Hinge pin at the lower end of a gas-spring balancer on a robot.
- Datum: outer face of the outer lug; depths run inward.
- Lugs: 25 mm bores, from 0 to 42 and from 102 to 148, where the second opens into a hollow.
- Between them: the balancer's bushed eye, 53 mm wide, from 48 to 101. It rocks on the pin at every arm movement.
- Keeper: a 4 mm plate screwed flat on the outer face, its straight edge 8.7 mm from the pin's axis.
- Load: 41 kN square to the pin, with the gas fully compressed.
- Fitted by hand from outside while the balancer is uncharged.
- 1,200 a year.

Two sections share the shear: 41,000 / (2 × 489) = 42 MPa. Bending between the lugs is the harder case. With supports at the lug faces, the moment is about 41,000 × (60 / 4 − 53 / 8) = 343 N m, or 225 MPa in a 25 mm pin. Tempered 42CrMo4 carries that with room for a softer grip in the lugs.

The eye rocks under load all day, so the surface is induction-hardened and ground, and the core stays tough. At 24.95 mm diameter the pin slides in by hand. It is 150 mm long and reaches 142 mm deep, which gives it 40 mm in the inner lug and ends it 6 mm short of the hollow.

It stands 8 mm out of the outer face. There a groove, 17 mm across and 4.5 wide, takes the keeper's edge. The groove lies outside the loaded length, so it does not weaken the hinge. Both ends have a small lead-in.

The model, in FreeCAD:

```python
"""Lower pin, along z. The outer face of the outer lug lies at z = 300, and depths run from there toward -z."""

import FreeCAD as App
import Part
from FreeCAD import Vector

LEAD_IN = 0.5
PILOT_PLAY = 0.05
STOCK = 4  # on machined faces of castings
BALANCER_PIN = 25
KEEPER_GROOVE = 17
KEEPER_SLOT = 4.5
KEEPER_PIN_END = 8
LUGS_INNER_END = 198
LUGS_OUTER_END = 296

LUG_FACE = LUGS_OUTER_END + STOCK

radius = (BALANCER_PIN - PILOT_PLAY) / 2
start = LUGS_INNER_END - 40
end = LUG_FACE + KEEPER_PIN_END

points = [
    (0, start),
    (radius - LEAD_IN, start),
    (radius, start + LEAD_IN),
    (radius, LUG_FACE),
    (KEEPER_GROOVE / 2, LUG_FACE),
    (KEEPER_GROOVE / 2, LUG_FACE + KEEPER_SLOT),
    (radius, LUG_FACE + KEEPER_SLOT),
    (radius, end - LEAD_IN),
    (radius - LEAD_IN, end),
    (0, end),
]
section = Part.Face(Part.makePolygon([Vector(r, 0, z) for r, z in points + points[:1]]))
pin = section.revolve(Vector(0, 0, 0), Vector(0, 0, 1), 360)

result = pin
Part.show(result)
```
